- Forms the lower end of a lamp's water tube: the needle closes on it, and drops leave from it.
- Datum: the tube's faced lower end. The tube is 8 mm outside and 6 mm inside.
- The needle comes down the tube. It has a 2.44 mm pin below a 60° cone that widens to 4 mm. A notch along the pin, up to 0.55 mm deep, lets the water past and meters it. When shut, the cone starts 4.8 mm above the datum, and the pin's tip is 5.5 mm below it. The tip should stand just out of the hole.
- The needle lifts 3.2 mm.
- Thrust downwards: about 160 N in normal closing, 470 N from a heavy hand.
- The end must find its way into a loose upright tube of 10 mm bore as the lamp is screwed together.
- Small drops are wanted. Lime dust and acetylene surround it.
- 200 a year.

The needle tries to push this part out of the tube, so the joint needs length. A 5.7 mm spigot reaches 6 mm up the bore and is soldered over about 107 mm². Normal closing puts 160 / 107 = 1.5 MPa on it, and a heavy hand 4.4 MPa for a moment. A shoulder sits square on the tube's end.

The drip hole is reamed to 2.5 mm, which leaves the pin 0.06 mm of play. At the top it opens in a 60° cone, 3.8 mm wide, to match the needle.

The head is 5 mm long, so the pin stands 0.5 mm out when shut. Its last 4 mm taper from 8 to 4 mm. The small end leads into the 10 mm tube and leaves drops only a narrow rim to hang from.

It is turned from C360 brass, with spigot, shoulder, cone and hole in one chucking so that they share one axis.

The model, in CadQuery:

```python
"""Valve seat. Sits square on the faced end of the water tube; its nose finds the loose upright tube and sheds small drops."""

import cadquery as cq

raw_play = 0.3  # on the diameter of a soldered joint where one side is the bore of a tube
edge = 0.3  # broken edge
seat_angle = 60
water_d = 8
water_wall = 1
seat_head, seat_spigot, seat_bore, seat_mouth, nose_d, nose_l = 5, 6, 2.5, 3.8, 4, 4
water_bore = water_d - 2 * water_wall

seat = (
    cq.Workplane("XZ")
    .polyline(
        [
            (0, -seat_head),
            (nose_d / 2, -seat_head),
            (water_d / 2, nose_l - seat_head),
            (water_d / 2, 0),
            (0, 0),
        ]
    )
    .close()
    .revolve(360, (0, 0, 0), (0, 1, 0))
)
spigot = (
    cq.Workplane("XY")
    .circle((water_bore - raw_play) / 2)
    .extrude(seat_spigot)
    .faces(">Z")
    .edges()
    .chamfer(edge)
)
seat = (
    seat.union(spigot)
    .faces(">Z")
    .workplane(origin=(0, 0, seat_spigot))
    .cskHole(seat_bore, seat_mouth, seat_angle)
)

result = seat
```
